- A rover's shoulder actuator rocks in two bearings. This plate holds the rear one and the encoder that reads the rocking.
- Datum: the bearing's axis; angles run upward from the outboard horizontal.
- Bearing: 90 mm outside, 10 mm wide. Its 94.4 mm snap ring rests on the plate's actuator side, which leaves 2.8 mm of the bearing standing out.
- Three 30 mm pillars carry the plate, at 107 mm/70.2°, 107 mm/124.8° and 100 mm/225°. Each ends in a 19 mm spigot, 2 mm high, with an M12 thread.
- Encoder: 15 mm pilot at 65 mm/91°, two M3 screws on a 31 mm circle; its pinion meshes with a gear on the actuator.
- Worst load: 7.6 kN between one upper pillar and the bearing, when a leg is blocked.
- Four a year, one for each leg; neighbouring legs mirror each other.

Bearing, pillars and encoder must keep their distances from one another, so all their through bores go into one milled plate, in one clamping. 6061-T6, 12 mm thick, does it.

The outline is a band drawn round three ears of 15 mm radius and a ring of 56 mm radius. That leaves 11 mm of metal round the bearing. The outer ring sits 7.2 mm deep in the plate, so the worst load presses with 7,600/(90 × 7.2) = 12 MPa.

Neighbouring legs are mirror images, but I want one part. Each pillar hole therefore has a 19 mm seat, 2.5 mm deep, in both faces. One takes the pillar's spigot and the other the screw's head, and the plate is simply turned over for the other hand.

The encoder's bore sits exactly 65 mm from the bearing's, because that distance sets the gears' mesh. It needs no adjustment.

The model, in CadQuery:

```python
"""Cradle plate."""

from math import acos, asin, atan2, cos, degrees, hypot, radians, sin
import cadquery as cq

ROCK = 17
REBOUND = 4
REAR_BEARING = (70, 90, 10)
TAB_W = 16
TAB_ANGLE = 91
PILLAR_D = 30
PILLAR_R = 107
PILLAR_SEAT = (19, 2.5)
BUFFER_D = 46
BUFFER_ANGLE = degrees(asin((TAB_W + BUFFER_D) / 2 / PILLAR_R))
PILLARS = [(PILLAR_R, TAB_ANGLE - REBOUND - BUFFER_ANGLE), (PILLAR_R, TAB_ANGLE + ROCK + BUFFER_ANGLE), (100, 225)]
CRADLE_PLATE_T = 12
MODULE = 1
GEAR_TEETH = 110
PINION_TEETH = 20
GEAR_CENTRES = MODULE * (GEAR_TEETH + PINION_TEETH) / 2
SENSOR_PILOT = 15
SENSOR_PCD = 31
CLEAR = {3: 3.4, 4: 4.5, 5: 5.5, 6: 6.6, 8: 9, 10: 11, 12: 13}
LEAD_IN = 0.3


def polar(radius, angle):
    return radius * cos(radians(angle)), radius * sin(radians(angle))


def wrap(plane, *circles):
    """The outline that a band takes round circles (u, v, radius), counter-clockwise."""
    runs = []
    for (u0, v0, r0), (u1, v1, r1) in zip(circles, circles[1:] + circles[:1]):
        normal = degrees(atan2(v1 - v0, u1 - u0) - acos((r0 - r1) / hypot(u1 - u0, v1 - v0)))
        (du0, dv0), (du1, dv1) = polar(r0, normal), polar(r1, normal)
        runs.append(((u0 + du0, v0 + dv0), (u1 + du1, v1 + dv1)))
    outline = cq.Workplane(plane).moveTo(*runs[0][0])
    for (_, end), (onward, _) in zip(runs, runs[1:] + runs[:1]):
        outline = outline.lineTo(*end).tangentArcPoint(onward, relative=False)
    return outline.close()


ears = [polar(*pillar) for pillar in PILLARS]
face = cq.Workplane("XZ", origin=(0, -CRADLE_PLATE_T / 2, 0))
back = cq.Workplane("XZ", origin=(0, CRADLE_PLATE_T / 2, 0))
tab = face.transformed(rotate=(0, 0, TAB_ANGLE))

support = wrap("XZ", *[(*ear, PILLAR_D / 2) for ear in ears], (0, 0, 56)).extrude(CRADLE_PLATE_T / 2, both=True)

# Bores that go through, with a lead-in at both mouths.
bores = (REAR_BEARING[1], SENSOR_PILOT)
support = (
    support.copyWorkplane(tab)
    .pushPoints([(0, 0)])
    .hole(REAR_BEARING[1])
    .pushPoints([(GEAR_CENTRES, 0)])
    .hole(SENSOR_PILOT)
    .edges("%CIRCLE")
    .filter(lambda e: any(abs(2 * e.radius() - d) < 1e-3 for d in bores))
    .chamfer(LEAD_IN)
)

# Alike in both faces, so that a plate serves left and right: one takes the spigot, the other the screw's head.
support = (
    support.copyWorkplane(face)
    .pushPoints(ears)
    .cboreHole(CLEAR[12], *PILLAR_SEAT)
    .cut(back.pushPoints(ears).circle(PILLAR_SEAT[0] / 2).extrude(PILLAR_SEAT[1]))
)

support = (
    support.copyWorkplane(tab)
    .pushPoints([(GEAR_CENTRES, SENSOR_PCD / 2), (GEAR_CENTRES, -SENSOR_PCD / 2)])
    .hole(CLEAR[3])
)

result = support
```
